- One common part to hold gears, a pulley and a worm wheel on shaft ends, and also to hold down the outer ring of a large bearing. There are 15 places in each gear hobbing machine, so 180 a year.
- **Screw:** M16 x 40 socket head, 24 mm across the head and 16 mm high. The thread ends 31 mm below the seat.
- **On shafts:** the seat is a hub's end face, or on three studs the stud's end, 0.5 mm above it. Bores reach 60 mm, and keyways 34.4 mm from the centre.
- **On the bearing:** the ring's edge runs 30 mm from the screw's centre, flush with the housing.
- **Tightest room:** a recess of 97 mm diameter. Another shaft passes 32 mm above the seat, and the screw's head must clear it too.
- **Load:** up to 3.3 kN along the axis, from a worm with 106 N m at 32 mm radius.
- **Surroundings:** oil, except at the front mitre gear, which runs in fluid grease, and at the pulley, which runs dry with its belt. Change gears are swapped often, so it is taken off and refitted by hand.

A single size for all 15 places means that nobody can fit the wrong washer after changing gears.

The diameter follows from the 60 mm bore and from the bearing's edge, which both lie 30 mm from the screw. At 85 mm the washer reaches 12.5 mm past them, or 11 mm of flat face inside its 1.5 mm chamfer. It also covers the deepest keyway by 8 mm, so the key cannot creep out, and it still fits the 97 mm recess.

The thickness is bounded on both sides. Under 9 mm, the 40 mm screw would run out of thread before it clamped. Over 16 mm, its head would touch the passing shaft. I take 12 mm, which puts 28 mm of screw below the seat and leaves 4 mm above the head.

The hole is 17.5 mm, an ordinary clearance for M16. C45 bar, turned and drilled, needs no further treatment in oil or grease. The washer on the pulley stays dry and would rust, so it gets a thin coat of rust-preventive wax at assembly, kept off the belt.

The model, in build123d:

```python
"""End washer."""

from build123d import *

WASHER_D = 85
WASHER_T = 12
ADD = Mode.ADD
HERE = Location()


def each(value):
    return value if isinstance(value, list) else [value]


def outline(points):
    """A sketch through corners (u, v) or (u, v, radius); a negative radius is a chamfer of that size."""
    with BuildSketch(mode=Mode.PRIVATE) as sketch:
        Polygon(*[p[:2] for p in points], align=None)
        for u, v, r in (p for p in points if len(p) == 3 and p[2]):
            (fillet if r > 0 else chamfer)(sketch.vertices().sort_by_distance((u, v, 0))[0], abs(r))
    return sketch.sketch.face()


def turned(points, mode=ADD, places=HERE):
    """A half section (r, z) revolved about each place's z."""
    solid = Solid.revolve(Plane.XZ * outline(points), 360, Axis.Z)
    add([p * solid for p in each(places)], mode=mode)


def stepped(place, start, *steps, inside=0, lead_in=1.5):
    """A shaft or sleeve along the place's z from start, in steps (diameter, up to z), chamfered at both ends."""
    points, z = [], start
    for d, end in steps:
        points, z = points + [(d / 2, z), (d / 2, end)], end
    first, last = points[0][0], points[-1][0]
    turned([(inside / 2, start), (first - lead_in, start), (first, start + lead_in), *points[1:-1], (last, z - lead_in), (last - lead_in, z), (inside / 2, z)], places=place)


CLEARANCE = {4: 4.5, 5: 5.5, 6: 6.6, 8: 9, 12: 13.5, 16: 17.5, 20: 22, 24: 26, 30: 33}

with BuildPart() as washer:
    stepped(HERE, 0, (WASHER_D, WASHER_T), inside=CLEARANCE[16])

result = washer.part
```
